A tapered glass key in a vacuum tap needs something that stops it sliding out and keeps it drawn lightly into its seat. The piece slips over the key's tail by hand and comes off the same way for cleaning. Distances run outward from the housing's end face, which is flat between 10.6 and 14 mm diameter, inside a rim of 15.6 mm. The tail has a groove with a 7.3 mm floor from 1.1 to 3.0 mm; its outer flank then rises at 45° to 9.3 mm at 4.0 mm, and the tail ends at 7 mm. A tug of 10 N on the key must not strip it out, even with silicone grease on the tail. The key turns all the way round against the piece or with it. It works in room air at 5 to 60 °C, outside the sealed space, and 3,000 are made a year.

It must stretch over a 9.3 mm tail and then grip near 7.3 mm, which calls for rubber. Natural rubber of 65 Shore A takes the stretch: a 7.2 mm lip grows by 29 % on the way over. Silicone grease does not harm it.

The bore is a funnel, 10.5 mm at the flat face, that leads the tail to the lip. The lip sits 3.0 to 3.3 mm from that face, so it rests on the sloping flank and not on the groove's floor. As it closes down the slope it pulls the flat face against the housing. I estimate a 5 N draw, and 16 N to strip a greased key; both need testing.

The rim is 18.2 mm across, 1.3 mm proud of the housing all round, and widens away from it, so fingers can pull the ring off. It is compression-moulded, with the mould parting at the rim and at the foot of the lip, which leaves no undercut.

The model, in CadQuery:

```python
"""Retaining ring."""

from math import cos, radians, sin, tan
import cadquery as cq

RING_D, RING_T, RING_DISH = 18.2, 2.7, 15
RING_MOUTH_D, RING_BORE = 10.5, 7.2                     # the bore is a funnel that leads the tail to the lip
LIP_FROM, LIP_TO = 3, 3.3           # from the face; drawn free, 0.25 into the flank

dish, bore, rim = radians(RING_DISH), RING_BORE / 2, RING_D / 2
edge = RING_T * cos(dish)
bevel = (edge + (rim - bore) * tan(dish) - LIP_TO) / (1 + tan(dish))    # behind the lip; it lies on the flank
ring = (
    cq.Workplane("XZ")
    .polyline([(RING_MOUTH_D / 2, 0), (rim - RING_T * sin(dish), 0), (rim, edge),
               (bore + bevel, LIP_TO + bevel), (bore, LIP_TO), (bore, LIP_FROM)])
    .close()
    .revolve(360, (0, 0, 0), (0, 1, 0))
)

result = ring
```
